A vehicle's battery stands in a welded steel tub that has to be tight to IP65. Design its floor, for 60 tubs a year.

The floor fills the 2,188 mm between the tub's end walls and is 2,970 mm wide in all. Two fork pockets, 250 mm wide, run across the tub beneath it, 450 mm either side of the middle. On top lie four beams, each 100 mm wide, from end wall to end wall; their centres are 475 and 1,435 mm either side of the centre line. The battery modules, about 3 t, stand on these beams alone. Everything is welded together, and no bolt may pass through the floor.

The floor has to seal; the beams carry. Where beams cross fork pockets it is only squeezed: 3 t over eight crossings is 3.7 kN each, on 100 x 250 mm. So 3 mm mild steel is enough, and still thick enough for a tight weld without burning through.

In one piece the floor would be 2,970 x 2,188 mm, wider than a 2 m sheet. Two halves would put the seam on the centre line, where no beam covers it. Three equal strips of 990 x 2,188 put the seams 495 mm from the centre line, under the inner beams, which reach from 425 to 525. There a beam backs each joint and keeps it flat.

Each strip is a plain laser-cut rectangle and fits a 1,250 x 2,500 sheet. All three are the same, and none has a hole that could leak.

The model, in CadQuery:

```python
"""Rack floor."""

import cadquery as cq

HALF_WIDTH = 1500
RAIL_T = 12
RAIL_IN = HALF_WIDTH - RAIL_T
PANEL_T = 3
PANEL_Y = RAIL_IN - PANEL_T
RACK_X = 1100
RACK_WALL_T = 6
RACK_SHEET_T = 3
RACK_IN = RACK_X - RACK_WALL_T
RACK_FLOOR_W = 2 * PANEL_Y / 3

result = cq.Workplane("XY").box(2 * RACK_IN, RACK_FLOOR_W, RACK_SHEET_T)
```
